- Job: centres a gearmotor inside the sealed tube of an underwater gripper and keeps it from turning.
- Datum: the motor's mounting face, which lies level with a shoulder in the tube.
- Motor: 32 mm across, pilot 16 x 2 mm, four M3 threads on a 26 mm circle.
- Tube: seat 42 mm across ahead of the shoulder, 33 mm behind it. The shoulder has a 2.2 mm hole at radius 18.7, at 225°.
- A bearing sleeve with an 18 mm bore presses on the front of the piece over its whole face when the jaws close, and holds it down with 0.2 mm of end play.
- Loads: motor torque 1.2 N m; 1,100 N from the sleeve, 1,300 N at peak.
- Dry air inside. The motor comes out for service from the front.
- Six needed a year.

The sleeve already keeps this piece in its seat, so it only has to centre, carry the push and stop the rotation. It is a disc of 6061-T6, turned from bar and 4 mm thick. The outside is 41.94 mm and slips into the seat by hand; the 16.06 mm bore takes the motor's pilot.

The sleeve's push goes into the shoulder over the ring between 33 and 42 mm, at about 2.5 MPa. The four M3 holes are countersunk, because the sleeve's face lies right over the screw heads. At 4 mm thickness about 2 mm of metal stays under each head.

For the torque there is one 2 mm dowel hole at radius 18.7, near the middle of the shoulder. The pin takes 1,200 / 18.7 = 64 N. It is a press fit here and loose in the tube, so it leaves with the motor.

The model, in FreeCAD:

```python
"""Motor flange. It slips into its seat; the dowel keeps it from turning, and the bearing sleeve holds it down.
The motor's mounting face lies on z = -195, and z runs toward the front."""

import math
import FreeCAD as App
import Part
from FreeCAD import Vector


def sin(degrees):
    return math.sin(math.radians(degrees))


def cos(degrees):
    return math.cos(math.radians(degrees))


CLEAR = {2: 2.2, 2.5: 2.7, 3: 3.4, 4: 4.5, 5: 5.5, 6: 6.6, 8: 9, 10: 11}  # clearance holes
SUNK = 2.24  # ISO 10642 head over thread diameter
LEAD_IN = 0.3
PLAY = 0.06  # on the diameter, at the motor's pilot and in the tube's seat
SNUG = 0.015  # on the seat of a dowel
DOWEL_D = 2
MOUNT_BACK = -191
FLANGE_Z = -195
FLANGE_SEAT_D = 42
FLANGE_DOWEL_R = 18.7
FLANGE_DOWEL_ANGLE = 225
GRIPPER_MOTOR = dict(pilot=16, screw=3, screws=4, circle=26)


def round_piece(points):
    """A round piece about the z axis, from the (diameter, z) points of its half section."""
    corners = [Vector(d / 2, 0, z) for d, z in points]
    face = Part.Face(Part.makePolygon(corners + corners[:1]))
    return face.revolve(Vector(0, 0, 0), Vector(0, 0, 1), 360)


def sunk(at, screw, depth):
    """The room of a countersunk screw hole, down from its mouth and out at both ends."""
    d, sink = CLEAR[screw], SUNK * screw
    room = round_piece([(0, 1), (sink, 1), (sink, 0), (d, (d - sink) / 2), (d, -depth - 1), (0, -depth - 1)])
    return room.translated(at)


def motor_screws(motor):
    return [(motor["circle"] / 2 * cos(a), motor["circle"] / 2 * sin(a)) for a in range(0, 360, 360 // motor["screws"])]


FLANGE_DOWEL_AT = (FLANGE_DOWEL_R * cos(FLANGE_DOWEL_ANGLE), FLANGE_DOWEL_R * sin(FLANGE_DOWEL_ANGLE))
FLANGE_HOLES = [sunk(Vector(*p, MOUNT_BACK), GRIPPER_MOTOR["screw"], MOUNT_BACK - FLANGE_Z) for p in motor_screws(GRIPPER_MOTOR)]
FLANGE_DOWEL_HOLE = Part.makeCylinder((DOWEL_D - SNUG) / 2, MOUNT_BACK - FLANGE_Z + 2, Vector(*FLANGE_DOWEL_AT, FLANGE_Z - 1))

bore, outside = GRIPPER_MOTOR["pilot"] + PLAY, FLANGE_SEAT_D - PLAY
part = round_piece([
    (bore, FLANGE_Z + LEAD_IN),
    (bore + 2 * LEAD_IN, FLANGE_Z),
    (outside - 2 * LEAD_IN, FLANGE_Z),
    (outside, FLANGE_Z + LEAD_IN),
    (outside, MOUNT_BACK),
    (bore, MOUNT_BACK),
])
for hole in [*FLANGE_HOLES, FLANGE_DOWEL_HOLE]:
    part = part.cut(hole)

result = part
Part.show(result)
```
